Between a camping stove's gas jet and its burner head stands a tube that draws in air, mixes it with the gas and carries the head. Heights are from the shoulder of the body's neck.

1. Below: an M7 x 0.5 male spigot from 0 to 6.2. The neck under the shoulder is 10.6 mm across, and the body's deck lies at -3.8.
2. Jet: 0.2 mm bore, nose at 8.6, on the axis, 80 to 100 g/h.
3. Above: the burner's bowl, 0.5 mm stainless sheet, lies at 21.7. It has a 7.1 mm hole with six half-round notches of 0.4 radius, centred on a 7 mm circle.
4. The joint to the bowl must be permanent and gas-tight, and must not slip when the burner is screwed on by its head.
5. Support legs and their sockets leave a 9 mm radius free.
6. The bowl runs at about 250 °C.

Make 200,000 a year.

The tube has to be threaded at one end and formed over sheet at the other, so I turn it from C260, a ductile brass that takes swaging.

Four 3 mm air holes, 28 mm² together, start 0.4 mm above the jet's nose. The gas stream passes them and pulls air into a 5 mm throat, which widens to 6 mm over 8.2 mm of length. That is 3.5° a side, gentle enough for the flow to follow the wall.

At the top the wall thins to 0.5 mm. It passes through the bowl's hole, is rolled outward over the sheet to 8.2 mm across, and is pressed into the six notches. These key the head, so the burner can be tightened by it.

The bore seats on the neck's shoulder. Below that, a 14 mm skirt surrounds the neck and stops 0.5 mm above the deck.

The model, in FreeCAD:

```python
"""Mixing tube, upright. The neck's shoulder, from which the brief measures heights, is at z = 45.8 here."""

import math
import FreeCAD as App
import Part
from FreeCAD import Vector

neck_r, neck_z, spigot_z = 5.3, 45.8, 52
tube_thread, tube_pitch = 7, 0.5
sheet = 0.5
bowl_z = 67.5
keys, key_r = 6, 0.4  # notches in the bowl, which the swage fills: the burner is screwed tight by its head
tube_foot_r, tube_foot_z, tube_z, waist_r = 7, 46, 42.5, 6.5
chamber_r, waist_z, tube_step_z, tube_r, swage_r = 5, 49, 58.5, 4, 3.5
throat_d, throat_z, exit_d = 5, 59.3, 6  # a venturi that widens by 3.5 degrees a side
tube_tap_z, chamber_z, air_angles, air_d, air_z = spigot_z + 0.8, 57.9, range(45, 360, 90), 3, 56.3
tube_outside = [(tube_foot_r - 0.2, tube_z), (tube_foot_r, tube_z + 0.2), (tube_foot_r, tube_foot_z), (waist_r, tube_foot_z + 0.5), (waist_r, waist_z),
                (chamber_r, waist_z + 1.5), (chamber_r, tube_step_z), (tube_r, tube_step_z + 1), (tube_r, bowl_z), (swage_r, bowl_z)]
swage = [(swage_r, bowl_z + sheet), (tube_r + 0.1, bowl_z + sheet), (tube_r + 0.1, bowl_z + 2 * sheet), (exit_d / 2, bowl_z + 2 * sheet)]
diffuser = [(exit_d / 2, bowl_z), (throat_d / 2, throat_z)]


def turned_tube(end):
    core_r = (tube_thread - tube_pitch) / 2
    profile = [*tube_outside, *end, *diffuser, (throat_d / 2, chamber_z + (core_r - throat_d / 2) * math.tan(math.radians(31))), (core_r, chamber_z),
               (core_r, tube_tap_z), (tube_thread / 2, tube_tap_z), (tube_thread / 2, neck_z), (neck_r + 0.35, neck_z), (neck_r + 0.35, tube_z)]
    outline = Part.makePolygon([Vector(r, 0, z) for r, z in [*profile, profile[0]]])
    tube = Part.Face(outline).revolve(Vector(0, 0, 0), Vector(0, 0, 1), 360)
    air_hole = Part.makeCylinder(air_d / 2, tube_foot_r, Vector(0, 0, air_z), Vector(1, 0, 0))
    for a in air_angles:
        tube = tube.cut(air_hole.rotated(Vector(0, 0, 0), Vector(0, 0, 1), a))
    return tube


key_pin = Part.makeCylinder(key_r - 0.02, sheet, Vector(swage_r, 0, bowl_z))
key_pins = [key_pin.rotated(Vector(0, 0, 0), Vector(0, 0, 1), i * 360 / keys) for i in range(keys)]

result = turned_tube(swage).multiFuse(key_pins).removeSplitter()
Part.show(result)
```
